This is the body of a 2.5 kW servo motor. Datum: mounting face and shaft axis, z to the rear, y up, in mm. 10,000 a year.
- Machine: flange 100 square, pilot 95 h7 x 5; four M8 on a 115 circle at 45°, driven from behind; two M4 screws push the motor off.
- Front bearing 52 x 15, z 5 to 20, entering from the front: 871 N radial, 271 N axial.
- Bearing cover: flange 76 across with its back at z -0.7, sealed spigot 51.96 across up to z 5, four M4 on a 65 circle from 0°.
- Stator 92.1 x 80 from z 33.5, tight at 110 °C, 26.5 N m; winding heads from z 23.5, pegs on an 85 circle from z 18.5; 3 mm pin on top at z 105.
- Rear shield at z 137: spigot 91.96, four M4 on a 106 circle from 60°.
- On top, centred at z 115: connector foot 38.4 square, M3 27 apart; earth M3 at x -11.5, z 118; lead window 15 x 7.4 at z 125.5.
- IP67.

The bolts settle the section. An M8 head reaches in to 51 mm from the axis, so each corner gets a channel with its floor at 50 mm, and 4 mm of wall remains round the 92 mm stator seat. Between channel and side face stand ribs about 11 mm thick, which take the shield's threads. Gravity casting in A356 suits such thick ribs in a body that must not leak.

Flange, bearing hub and body are one piece, so pilot, cover pocket and bearing seat can be turned in one chucking. The hub is 60 mm across and leaves 4 mm round the bearing. Its 45 mm bore leaves a shoulder for the outer ring.

The cover's pocket has its floor at z -0.3, which leaves 0.4 mm under the cover, so its screws clamp the bearing. Their holes end in bosses and stay blind, which keeps water out. The seat is 0.1 mm under the stator's size; that fit outlasts 110 °C. The flange is 10 mm thick.

CAD program (FreeCAD, mm):

```python
"""Housing."""

import math
import FreeCAD as App
import Part
from FreeCAD import Vector

FRAME = 100
FLANGE_T = 10
FLANGE_CORNER = 14
FLANGE_DRAFT = 0.7  # the flange's back leaves the die sideways
HOUSING_L = 137
FLAT_W = 60  # side faces, between the corner channels
CHANNEL_FLOOR_R = 50
CHANNEL_ROOT = 31.2  # where a channel's wall meets its floor
CHANNEL_EDGE = 0.8
CHANNEL_BLEND = 2.3
FLANGE_BLEND = 1.3  # ends short of an M8 bolt's head
BOLT_CIRCLE = 115
BOLT_HOLE = 9
JACK_HOLE = (-34.7, 46.2)  # M4, to push the motor off its pilot
PILOT_D = 95  # IEC 60072 spigot, h7
PILOT_H = 5
NOSE_RECESS_D = 87
NOSE_RECESS_H = 3.5
NOSE_HUB_D = 60
NOSE_HUB_END_AT = 22.8
NOSE_WEB_T = 5.5
NOSE_BORE = 45  # shoulder for the front bearing
CORE_D = 89.6  # the room as cast
CAST_DRAFT = 3
WINDOW = (15, 7.4)  # way for the phase leads
WINDOW_AT = 125.5
LEAD_IN = 0.5
EDGE_BREAK = 0.4  # on the flange's rim and at the mouths of its holes
SEAT_CORNER = 0.25
RELIEF = 0.3  # depth of the DIN 509 E undercuts
RELIEF_W = 2.2
RELIEF_R = 0.5
STATOR_PIN = (3, 6, 5.2, 1.8)  # ISO 8746: shank, length, head and its height; it clocks the stator and backs its fit
STATOR_PIN_AT = 105  # under the pedestal
FRONT_BEARING = (25, 52, 15, 33.6)  # 6205
FRONT_BEARING_AT = 5
FRONT_SHOULDER_AT = FRONT_BEARING_AT + FRONT_BEARING[2]
COVER_T = 4
COVER_AT = 0.3 - PILOT_H  # just behind the pilot's face
COVER_GAP = 0.4  # under its flange, so that the screws, at 1.5 N m, draw on the bearing alone
COVER_POCKET_D = 78
COVER_FLOOR_AT = COVER_AT + COVER_T + COVER_GAP
COVER_SCREW_CIRCLE = 65
COVER_THREAD = 9
COVER_BOSS = (10, 14)  # round each thread in the housing: diameter, and where it ends
SHIELD_SCREW_CIRCLE = 106
SHIELD_SCREW_ANGLE = 60
SHIELD_THREAD = 9  # depth in the housing
PEDESTAL_AT = 115
EARTH_STUD = (-11.5, 3)  # across and along the motor, from the pedestal's middle
POWER = dict(flange=35, corner=4.5, t=3.2, holes=27, hole=3.2, thread=28.6, pitch=1.41, turns=10, neck=3.4, high=23, rim=26.4, bore=24.4, tail=25.4, deep=4, floor=6, pin=2.4, tip=20.7, cup=2, gasket=28.6)
STACK_AT = 33.5
STATOR_D = 92


def slope(degrees):
    return math.tan(math.radians(degrees))


def turned(point, degrees):
    c, s = math.cos(math.radians(degrees)), math.sin(math.radians(degrees))
    return (point[0] * c - point[1] * s, point[0] * s + point[1] * c, *point[2:])


def on_circle(diameter, count, first):
    return [turned((diameter / 2, 0), first + 360 * k / count) for k in range(count)]


def on_square(side):
    return [(u * side / 2, v * side / 2) for u, v in ((1, 1), (-1, 1), (-1, -1), (1, -1))]


BOLT_HOLES = on_circle(BOLT_CIRCLE, 4, 45)
JACK_HOLES = [JACK_HOLE, turned(JACK_HOLE, 180)]
SHIELD_SCREWS = on_circle(SHIELD_SCREW_CIRCLE, 4, SHIELD_SCREW_ANGLE)
COVER_SCREWS = on_circle(COVER_SCREW_CIRCLE, 4, 0)


def outline(corners):
    """A face in the XZ plane through corners (x, z) or (x, z, radius)."""
    points = [Vector(c[0], 0, c[1]) for c in corners]
    arcs, ends = [], []
    for i, corner in enumerate(corners):
        p = points[i]
        if len(corner) == 2:
            arcs.append(None)
            ends.append((p, p))
            continue
        radius = corner[2]
        before = (points[i - 1] - p).normalize()
        after = (points[(i + 1) % len(points)] - p).normalize()
        half = before.getAngle(after) / 2
        inward = (before + after).normalize()
        start = p + before * (radius / math.tan(half))
        end = p + after * (radius / math.tan(half))
        middle = p + inward * (radius / math.sin(half) - radius)
        arcs.append(Part.Arc(start, middle, end).toShape())
        ends.append((start, end))
    edges = []
    for i, arc in enumerate(arcs):
        edges.append(Part.LineSegment(ends[i - 1][1], ends[i][0]).toShape())
        if arc:
            edges.append(arc)
    return Part.Face(Part.Wire(edges))


def revolved(corners):
    return outline(corners).revolve(Vector(0, 0, 0), Vector(0, 0, 1), 360)


def undercut(r, shoulder, way, depth=RELIEF, stock=0):
    """DIN 509 E undercut in a seat of radius r, from the seat to the shoulder, which lies on the side way."""
    start = shoulder - way * RELIEF_W
    return [(r + stock, start - way * stock / slope(15)), (r - depth, start + way * abs(depth) / slope(15)), (r - depth, shoulder, RELIEF_R)]


def channel_corners():
    """One wall of a corner channel, seen along the axis."""
    past = FRAME / 2 + 3
    side = [(FLAT_W / 2 - CHANNEL_EDGE - 3, past), (FLAT_W / 2, FRAME / 2 - CHANNEL_EDGE)]
    root = (CHANNEL_ROOT, math.sqrt(CHANNEL_FLOOR_R**2 - CHANNEL_ROOT**2))
    return side + [root]


def channel_sketch():
    outer, edge, root = [Vector(x, y, 0) for x, y in channel_corners()]
    # the blend touches the wall and the floor
    along = (edge - root).normalize()
    across = Vector(along.y, -along.x, 0)
    off = root.dot(across) + CHANNEL_BLEND
    centre = across * off + along * math.sqrt((CHANNEL_FLOOR_R + CHANNEL_BLEND)**2 - off**2)
    outward = Vector(centre).normalize()
    on_wall = centre - across * CHANNEL_BLEND
    middle = centre - (across + outward).normalize() * CHANNEL_BLEND
    on_floor = outward * CHANNEL_FLOOR_R

    wall = [outer, edge, on_wall, middle, on_floor]
    other = [Vector(p.y, p.x, 0) for p in wall]
    floor_middle = Vector(1, 1, 0).normalize() * CHANNEL_FLOOR_R
    lines = Part.makePolygon([on_wall, edge, outer, Vector(outer.y, outer.y, 0), *other[:3]])
    arcs = [Part.Arc(*other[2:]), Part.Arc(other[4], floor_middle, on_floor), Part.Arc(on_floor, middle, on_wall)]
    return Part.Face(Part.Wire(lines.Edges + [a.toShape() for a in arcs]))


def corner_channels():
    """The four channels that give a driver its way to the mounting bolts."""
    bolt_x = BOLT_HOLES[0][0]
    back = [Vector(x, 0, FLANGE_T - (x - bolt_x) * slope(FLANGE_DRAFT)) for x in (FRAME, 0)]
    below = Part.Face(Part.makePolygon([Vector(0, 0, -1), Vector(FRAME, 0, -1), *back, Vector(0, 0, -1)]))
    channel = channel_sketch().extrude(Vector(0, 0, HOUSING_L + 3))
    channel = channel.cut(below.extrude(Vector(0, FRAME, 0)))
    end = min(channel.Faces, key=lambda f: f.CenterOfMass.z)
    channel = channel.makeFillet(FLANGE_BLEND, [e for e in end.Edges if min(e.CenterOfMass.x, e.CenterOfMass.y) < bolt_x - 2])
    pair = [channel, channel.mirror(Vector(0, 0, 0), Vector(1, 0, 0))]
    return pair + [c.mirror(Vector(0, 0, 0), Vector(0, 1, 0)) for c in pair]


def nose_bore():
    """Pocket for the cover, and seat of the front bearing."""
    r, pocket = FRONT_BEARING[1] / 2, COVER_POCKET_D / 2
    return [(pocket, -PILOT_H), (pocket, COVER_FLOOR_AT, SEAT_CORNER), (r + LEAD_IN, COVER_FLOOR_AT), (r, COVER_FLOOR_AT + 2 * LEAD_IN),
            (r, FRONT_SHOULDER_AT, SEAT_CORNER), (NOSE_BORE / 2, FRONT_SHOULDER_AT), (NOSE_BORE / 2, NOSE_HUB_END_AT)]


def winding_room():
    """Cast room round the bearing hub, ahead of the stator."""
    foot = NOSE_HUB_D / 2 + (NOSE_HUB_END_AT - NOSE_WEB_T) * slope(CAST_DRAFT / 2)
    return [(NOSE_HUB_D / 2, NOSE_HUB_END_AT, 1.5), (foot, NOSE_WEB_T, 3), (CORE_D / 2, NOSE_WEB_T, 3)]


def cover_bosses():
    r, height = COVER_BOSS[0] / 2 + 0.5, COVER_BOSS[1] - NOSE_WEB_T + 1
    bosses = []
    for x, y in COVER_SCREWS:
        boss = Part.makeCone(r, r - height * slope(CAST_DRAFT), height, Vector(x, y, NOSE_WEB_T - 1))
        top = [e for e in boss.Edges if e.CenterOfMass.z > COVER_BOSS[1] - 0.01]
        bosses.append(boss.makeFillet(1.5, top))
    return bosses


def stator_seat():
    r = STATOR_D / 2
    return [(CORE_D / 2, STACK_AT), *undercut(r, STACK_AT, -1, -RELIEF)[::-1], (r, HOUSING_L - LEAD_IN), (r + LEAD_IN, HOUSING_L)]


def nose_recess(stock=0):
    """The cast recess inside the pilot's rim."""
    floor, lean, rim = NOSE_RECESS_H - PILOT_H, slope(20), NOSE_RECESS_D / 2
    return [(0, -PILOT_H - stock), (0, floor), (rim - NOSE_RECESS_H * lean, floor, 1.5), (rim + stock * lean, -PILOT_H - stock)]


def window():
    """The slot for the phase leads, from the top face inwards."""
    r = WINDOW[1] / 2
    u, y = WINDOW[0] / 2 - r, FRAME / 2
    a, b = Vector(-u, y, WINDOW_AT - r), Vector(u, y, WINDOW_AT - r)
    c, d = Vector(u, y, WINDOW_AT + r), Vector(-u, y, WINDOW_AT + r)
    edges = [Part.LineSegment(a, b), Part.Arc(b, Vector(u + r, y, WINDOW_AT), c),
             Part.LineSegment(c, d), Part.Arc(d, Vector(-u - r, y, WINDOW_AT), a)]
    return Part.Face(Part.Wire([e.toShape() for e in edges])).extrude(Vector(0, -FLANGE_T, 0))


housing = Part.makeBox(FRAME, FRAME, HOUSING_L, Vector(-FRAME / 2, -FRAME / 2, 0))
housing = housing.makeFillet(FLANGE_CORNER, [e for e in housing.Edges if e.BoundBox.ZLength > 1])
housing = housing.makeChamfer(EDGE_BREAK, [e for e in housing.Edges if e.CenterOfMass.z < 0.01])
housing = housing.cut(corner_channels())

pilot = Part.makeCylinder(PILOT_D / 2, PILOT_H, Vector(0, 0, -PILOT_H))
pilot = pilot.makeChamfer(LEAD_IN, [e for e in pilot.Edges if e.CenterOfMass.z < 0.01 - PILOT_H])
housing = housing.fuse(pilot).removeSplitter()
housing = housing.cut(revolved(nose_recess()))
inside = [(0, -PILOT_H), *nose_bore(), *winding_room(), *stator_seat(), (0, HOUSING_L)]
housing = housing.cut(revolved(inside))
housing = housing.fuse(cover_bosses()).removeSplitter()

threads, cores = [], []
for x, y in COVER_SCREWS:
    at = Vector(x, y, COVER_FLOOR_AT)
    threads.append(Part.makeCylinder(4 / 2, COVER_THREAD, at))
    cores.append(Part.makeCylinder(3.3 / 2, COVER_THREAD + 2, at))
for x, y in SHIELD_SCREWS:
    at = Vector(x, y, HOUSING_L)
    threads.append(Part.makeCylinder(4 / 2, SHIELD_THREAD, at, Vector(0, 0, -1)))
    cores.append(Part.makeCylinder(3.3 / 2, SHIELD_THREAD + 2, at, Vector(0, 0, -1)))
housing = housing.cut(threads).cut(cores)

holes, mouths = [], []
for places, size in ((BOLT_HOLES, BOLT_HOLE), (JACK_HOLES, 4)):
    for x, y in places:
        holes.append(Part.makeCylinder(size / 2, FLANGE_T + 1, Vector(x, y, 0)))
        mouths.append(Part.makeCone(size / 2 + EDGE_BREAK, size / 2, EDGE_BREAK, Vector(x, y, 0)))
for x, y in BOLT_HOLES:
    mouths.append(Part.makeCone(BOLT_HOLE / 2, BOLT_HOLE / 2 + 2 * EDGE_BREAK, 2 * EDGE_BREAK, Vector(x, y, FLANGE_T - EDGE_BREAK)))
housing = housing.cut(holes).cut(mouths)

top_holes = [(x, PEDESTAL_AT + z, 3) for x, z in on_square(POWER["holes"]) + [EARTH_STUD]]
top_holes.append((0, STATOR_PIN_AT, STATOR_PIN[0]))
housing = housing.cut([window()] + [Part.makeCylinder(d / 2, FLANGE_T, Vector(x, FRAME / 2, z), Vector(0, -1, 0)) for x, z, d in top_holes])

result = housing
Part.show(result)
```
